- Holds five flat slip rings in a cable drum and keeps their poles apart, at 400 V.
- Rings: 0.8 mm thick, 6 mm wide, with inner radii of 22, 34, 46, 58 and 70 mm. Each has six tongues, 6.3 x 0.8 mm, at 60° pitch, that pass backward 2 mm inside its inner edge. Five are folded over behind this part and one takes a lead. The folds suit a thickness of 3 mm.
- Drum: a cavity 193 mm across, with a hub 26.5 mm thick in the middle. Four posts, each with a pilot for a 3.5 mm screw, stand at 86 mm radius, at 45° and every 90° from there.
- Brush leaves slope up over the neighbouring rings, so nothing between rings may stand more than 3.5 mm above the tracks.
- Brushes press with about 2 N each; brush dust and grease collect here.
- Needed: 20,000 a year.

Brush dust is the risk here, since it can build a path from ring to ring. A wall therefore stands outside each ring, 2 mm thick and 3 mm above the track. Any path across the front to the next pole has to climb over it, and it stays below the brush leaves. It starts 1 mm from the ring's edge.

The body is a flat disc, 192 mm across and 3 mm thick, with a 27 mm bore over the hub. Thirty slots, 1.7 x 6.7 mm, take the tongues with enough play to drop a ring straight in, and the folded tongues clamp it against the disc. Four 3.8 mm holes match the drum's posts.

Flame-retardant glass-filled nylon suits live parts and stays stiff under the folded claws. The part is injection moulded: walls and slots all lie along the draw, and the sprue stands on the flat back.

The part in FreeCAD (millimetres):

```python
"""Ring carrier. A disc with slots for the rings' tabs and claws, and a barrier outside each ring."""

from math import cos, radians, sin

import FreeCAD as App
import Part
from FreeCAD import Vector


def polar(r, angle, z=0):
    return Vector(r * cos(radians(angle)), r * sin(radians(angle)), z)


WALL = 3
SCREW_HOLE = 3.8
HUB_D = 27
RING_W, RING_T, RING_Z, RING_PITCH = 6, 0.8, 31, 12
RINGS = [22 + k * RING_PITCH for k in range(5)]
TAB_W = 6.3
TAB_IN = 2
CLAW_PITCH = 60
TRACK_Z = RING_Z + RING_T
CARRIER_R, CARRIER_Z, BARRIER_H = 96, RING_Z - WALL, 3
CARRIER_SCREWS = [polar(86, a, CARRIER_Z) for a in range(45, 360, 90)]

Z_AXIS = Vector(0, 0, 1)


def turned(*points):
    """A solid of revolution about Z from (r, z) corners."""
    corners = [Vector(r, 0, z) for r, z in points]
    profile = Part.Face(Part.makePolygon(corners + corners[:1]))
    return profile.revolve(Vector(0, 0, 0), Z_AXIS, 360)


base = Vector(0, 0, CARRIER_Z)
carrier = Part.makeCylinder(CARRIER_R, WALL, base).cut(Part.makeCylinder(HUB_D / 2, WALL, base))

barriers = []
for r in RINGS:
    edge, top = r + RING_W + 1, TRACK_Z + BARRIER_H
    barriers.append(
        turned((edge, RING_Z), (edge + 0.1, top), (edge + 1.9, top), (edge + 2, RING_Z))
    )
carrier = carrier.multiFuse(barriers)

slot_t, slot_w = RING_T + 0.9, TAB_W + 0.4
slots = []
for r in RINGS:
    corner = Vector(r - TAB_IN + 0.25 - slot_t / 2, -slot_w / 2, CARRIER_Z)
    slot = Part.makeBox(slot_t, slot_w, WALL, corner)
    for angle in range(90, 450, CLAW_PITCH):
        slots.append(slot.rotated(Vector(0, 0, 0), Z_AXIS, angle))
carrier = carrier.cut(slots)

screw_holes = [Part.makeCylinder(SCREW_HOLE / 2, WALL, p) for p in CARRIER_SCREWS]

result = carrier.cut(screw_holes).removeSplitter()
Part.show(result)
```
